The front left foot of a magnetically driven paper-like crawler needs a part that grips the floor and raises the head; 20 a year are wanted, plus a mirrored set for the right. It is bonded on top of a flat panel, 0.25 mm thick. With the panel's front outer corner as datum, the free front edge runs 10 mm inward; the rear edge, a fold, is parallel to it, 8.5 mm behind and shifted 5.75 mm inward. The outer edge is free. The inner edge is a fold from which a side wall leans over the part, closing to 48°. Fold slots reach 0.3 mm into the panel. Along both folds its underside is thinned for 0.75 mm, and no adhesive may lie over that strip. At rest the panel rises rearward at 42°, its front edge on dry card or sand. With the head raised 20°, a 32 mT field toward the tail must lift it with 0.21 N mm from this part, while an upright field should hardly turn a level head. Fitting it reversed must be easy to spot.

Grip and lift both come from one piece of silicone filled with 75 percent NdFeB powder, 0.8 mm thick, engraved and cut from cured sheet and then magnetised.

The outline follows the panel. It passes the front edge by 0.5 mm, which brings the rubber about 0.17 mm below the panel's own edge, and lies flush with the outer edge. It stands back 0.5 mm from the rear fold, where its last 0.25 mm stays unbonded, and 1.5 mm from the inner one. There the side wall stays clear down to 36°; with a 1 mm margin it would touch at 48°, just where the motion ends.

North is tilted 45° out of the top face, so on the 42° panel it stands nearly upright. The 51.3 mm³ at 200 kA/m have 10.3 mA m², which gives 0.30 N mm at 32 mT with the head up.

A parallelogram also fits when turned half round, so the front inner corner is clipped by 1.5 mm. Turned over, it would pass for the right-hand film; eight grooves mark the top.

CAD program (CadQuery, mm):

```python
"""Foot film left."""

import cadquery as cq

PLEAT = 8.5                     # from one cross line to the next
CREST = 8.5                     # width of the back at a peak
VALLEY = 20                     # width of the back between two peaks
FLANK = 10                      # from the shoulder crease to the hip crease
FOOT = 10                       # from the hip crease to the edge
NEAR = -1
SHOULDER, HIP, TOE = 0, 1, 2    # the three zigzag lines along each side
FILM = 0.8
FILM_MARGIN = 0.5               # keeps the fold slots free; the adhesive stays off the thinned strips
VALLEY_MARGIN = 1               # for the films on the crawler's back; no edge of this one uses it
HIP_MARGIN = 1.5                # the flank stays clear until the hip is shut to 36 degrees, and then rests on the rubber
TOE_LIP = 0.5                   # the foot films pass the front edge, so that the head stands on rubber
KEY = 1.5                       # clipped corner of a foot film: with the beads outward it lies in front, at the hip
BEAD = 0.8
BEADS = 9
GROOVE_WIDTH, GROOVE_DEPTH = 0.15, 0.3


def flat(corner):
    """Where a corner lies in the open pattern. A corner is (cross line, zigzag line, side); odd cross lines are crests."""
    line, row, side = corner
    return cq.Vector(line * PLEAT, side * ((CREST if line % 2 else VALLEY) / 2 + (0, FLANK, FLANK + FOOT)[row]), 0)


def foot_facet(side):
    """The corners of the first pleat's foot."""
    return [(0, HIP, side), (1, HIP, side), (1, TOE, side), (0, TOE, side)][::side]


def edges_of(polygon):
    return list(zip(polygon, polygon[1:] + polygon[:1]))


def plane_of(facet, place):
    """The plane of a facet, flat or folded: origin in its middle, x along its first edge, z out of its outer face."""
    a, b, c, d = map(place, facet)
    return cq.Plane((a + b + c + d) * 0.25, b - a, (b - a).cross(c - a))


def inset(facet, place, margin):
    """A facet in its own plane, with each edge moved inward by its margin."""
    plane = plane_of(facet, place)
    points = [plane.toLocalCoords(place(corner)) for corner in facet]
    ways = [(b - a).normalized() for a, b in edges_of(points)]
    margins = [margin(edge) for edge in edges_of(facet)]
    return [
        (p + (ways[k] * margins[k - 1] - ways[k - 1] * margins[k]) * (1 / ways[k - 1].cross(ways[k]).z)).toTuple()[:2]
        for k, p in enumerate(points)
    ]


def film_margin(edge):
    """How far a film stands back from this edge of its facet."""
    lines, rows, _ = map(set, zip(*edge))
    if rows == {SHOULDER}:
        return VALLEY_MARGIN if lines == {0} else FILM_MARGIN
    if len(rows) == 1:
        return HIP_MARGIN if rows == {HIP} else 0
    return -TOE_LIP if lines == {0} else FILM_MARGIN


def film_outline(facet):
    return inset(facet, flat, film_margin)


def bead_middle(facet):
    across = [y for _, y in film_outline(facet)]
    return (min(across) + max(across)) / 2


facet = foot_facet(NEAR)
keyed_at = (0, HIP, NEAR)

outline = film_outline(facet)
key_x, key_y = outline[facet.index(keyed_at)]
blank = (
    cq.Sketch()
    .polygon(outline + outline[:1])
    .vertices(cq.selectors.NearestToPointSelector((key_x, key_y, 0)))
    .chamfer(KEY)
    .reset()
)

# The lines between the beads
grooves = (
    cq.Workplane("XY", origin=(0, bead_middle(facet), FILM))
    .rarray(1, BEAD, 1, BEADS - 1)
    .rect(VALLEY, GROOVE_WIDTH)
    .extrude(-GROOVE_DEPTH)
)

result = cq.Workplane("XY").placeSketch(blank).extrude(FILM).cut(grooves)
```
